In a microscope objective, this holder carries a cemented doublet and hands the clamping force from the wide rear stack to the narrow front nest. Datum: the rear face of the lens holder ahead; distances go rearward.

- Front nest: 10 mm bore, ending at 3.7. The doublet must be centred by this bore alone, within 0.01 mm of play.
- Behind the nest: barrel bore, 13 mm.
- Next holder behind: front face at 4.8, a ring from 9.3 to 12.4 mm across, which may sit 0.1 mm off centre.
- Doublet: 7.98 mm diameter, inserted from the front, bonded; rear face convex, radius 6.24 mm, rearmost point at 4.7.
- Light widens behind the doublet and must not be clipped or reflected.
- Axial force up to 100 N, which must not pass through the end of the nest.
- Yearly need: 20,000.

Two bores compete to locate this part, and only the nest may win. A 9.99 mm spigot, 3.9 mm long, fits the nest. The flange behind it is 12.8 mm across, 0.1 mm clear of the barrel all round. The flange is 0.9 mm thick, so it stops 0.2 mm short of the nest's end and the force goes down the spigot.

The cell is turned from brass C360 with the spigot true to the lens seat, then blackened. The 8 mm seat leaves 0.02 mm for adhesive and a 1 mm wall in the spigot. The doublet rests on the edge of a 7.6 mm opening, where its rear face has curved forward 1.29 mm; that puts the ledge 3.41 mm behind the front face. From just behind the ledge, the opening flares to 8.4 mm for the widening light. Because the flange's rear face is flat, the holder behind can shift sideways on it.

The part in build123d (millimetres):

```python
"""Doublet cell, drawn forward from its rear face, which lies at 4.8 in the brief. Names in _Z are heights in the whole objective."""

import math
from collections import namedtuple
from build123d import *

BARREL_D, TIP_Z = 24, 49.2
EDGE = 0.2  # broken edges
CELL_PLAY = 0.01  # off the fine-turned rim of a cell, which is graded to its bore
CLEAR = 0.2  # between faces that must not locate
CELL_BORE = 13
NEST_BORE = 10
NEST_FLOOR = 1.7
SHIM_T = 0.1
MENISCUS_L = 2
LEDGE_LAND = 0.2
DOUBLET_FLARE_D = 8.4
DOUBLET_L = 4.8
DOUBLET_FLANGE = 0.9
GROUP_SEAT = 8
GROUP_APERTURE = 7.6
SEAT_LEAD_IN = 0.15
Surface = namedtuple("Surface", "radius depth across", defaults=[None])
DOUBLET = [Surface(99, 4.3), Surface(7.05, 5.2), Surface(-6.24, 8.5)]
SHIM_Z = TIP_Z - NEST_FLOOR - SHIM_T
MENISCUS_Z = SHIM_Z - MENISCUS_L
DOUBLET_Z = MENISCUS_Z - DOUBLET_L
NEST_D = NEST_BORE - CELL_PLAY
FREE_D = CELL_BORE - CLEAR
ON_BASE = (Align.CENTER, Align.CENTER, Align.MIN)


def half_section(*corners):
    """The sketch of a turned shape, from the axis out through its (diameter, height) corners and back."""
    with BuildSketch(Plane.XZ) as half:
        Polygon((0, corners[0][1]), *[(d / 2, z) for d, z in corners], (0, corners[-1][1]), align=None)
    return half.sketch


def bore(d, start, end):
    with Locations((0, 0, start)):
        Cylinder(d / 2, end - start, align=ON_BASE, mode=Mode.SUBTRACT)


def groove(d, start, width):
    with BuildSketch(Plane.XY.offset(start)) as ring:
        Circle(BARREL_D)
        Circle(d / 2, mode=Mode.SUBTRACT)
    extrude(ring.sketch, width, mode=Mode.SUBTRACT)


def rims(piece, *corners):
    """The round edges at these (diameter, height) corners."""
    return [edge for edge in piece.edges().filter_by(GeomType.CIRCLE)
            if any(math.dist((2 * edge.radius, edge.arc_center.Z), corner) < 1e-3 for corner in corners)]


def sag(face, d):
    """How far a lens face lies behind its vertex at diameter d."""
    half = min(d, face.across or d) / 2
    return face.radius - math.copysign(math.sqrt(face.radius**2 - half**2), face.radius)


def ledge(group, aperture, cell_z):
    """Height in its cell of the ledge on which a lens group rests."""
    return round(TIP_Z - group[-1].depth - sag(group[-1], aperture) - cell_z, 2)


DOUBLET_LEDGE = ledge(DOUBLET, GROUP_APERTURE, DOUBLET_Z)


def lens_cell(d, length, seat, aperture, ledge_at, flare_d=None):
    """A stacking ring whose lens goes in from the front, onto a ledge."""
    with BuildPart() as cell:
        Cylinder(d / 2, length, align=ON_BASE)
        chamfer(rims(cell, (d, 0), (d, length)), EDGE)
        bore(aperture, 0, length)
        bore(seat, ledge_at, length)
        chamfer(rims(cell, (seat, length)), SEAT_LEAD_IN)
        if flare_d:
            revolve(half_section((flare_d, 0), (aperture, ledge_at - LEDGE_LAND)), Axis.Z, mode=Mode.SUBTRACT)
    return cell.part


with BuildPart() as cell:
    add(lens_cell(FREE_D, DOUBLET_L, GROUP_SEAT, GROUP_APERTURE, DOUBLET_LEDGE, DOUBLET_FLARE_D))
    groove(NEST_D, DOUBLET_FLANGE, DOUBLET_L)  # leaves the spigot that centres it in the front cell
    chamfer(rims(cell, (NEST_D, DOUBLET_L)), EDGE)

result = cell.part
```
